- Horizontal member across the frame of a circulator. The same piece serves in eleven places at four levels, under or over the floor pan, condenser, pump shelf, evaporators, electrical box and oil tanks.
- It spans 550 between posts or side rails. The side rails are 30 high, and some parts are bolted flat across both kinds of rail.
- M6 bolts pass vertically at 75 and 200 either side of its middle; the places use two or four of these positions, and one uses none.
- Round each bolt goes a steel sleeve, 12 outside and 7 inside, dropped in from above so that tightening can't crush the rail.
- Worst load: on an uneven floor a castor may push up with 1350 N, as far as 89 from one end.
- Mass is tight. Indoor air, with some condensation nearby.
- 2200 a year.

Eleven places with one bolt pattern allow a single piece: every rail gets all four bolt positions, even where two or none are used. At 2200 a year that means one saw stop and one drilling jig.

It is 30 mm square tube, level with the side rails above and below. Each bolt hole is 7 mm through both walls, and the upper wall is opened to 12.2 mm. The sleeve drops through and stands on the lower wall, so the bolt clamps sleeve and lower wall instead of squeezing the tube.

The wall is 1.2 mm to save mass. The weakest section is at the outer hole, 75 mm from the end. There the castor's 1350 N gives 1350 x 75 x 461 / 550 = 85 N m. About 870 mm3 of section modulus is left, so the stress is 98 N/mm2, about half the yield of 304.

Stainless needs no coating after welding, and condensation doesn't rust the drilled edges.

The part in CadQuery (millimetres):

```python
"""Cross rail."""

import cadquery as cq

WIDTH = 650
POST = 50
BAY_W = WIDTH - 2 * POST
RAIL, RAIL_WALL, RAIL_R = 30, 1.2, 2
SPACER_D, SPACER_BORE = 12, 7  # sleeves that keep the bolts from crushing the rails
SPACER_HOLE = SPACER_D + 0.2
CIRCUIT_X = (-BAY_W / 4, BAY_W / 4)
LINE_U = 62.5  # from the middle of each of the two oil circuits, which stand side by side, to the holes on either side of it
RAIL_HOLES_X = [x + u for x in CIRCUIT_X for u in (-LINE_U, LINE_U)]


def square_tube(side, wall, r, length):
    bore = side - 2 * wall
    inside = cq.Workplane("XY").box(length, bore, bore).edges("|X").fillet(r - wall)
    return cq.Workplane("XY").box(length, side, side).edges("|X").fillet(r).cut(inside)


length = BAY_W
spots = [(x, 0) for x in RAIL_HOLES_X]

rail = (
    square_tube(RAIL, RAIL_WALL, RAIL_R, length)
    .faces(">Z")
    .workplane(origin=(0, 0, 0))
    .pushPoints(spots)
    .cboreHole(SPACER_BORE, SPACER_HOLE, RAIL / 2)
)

result = rail
```
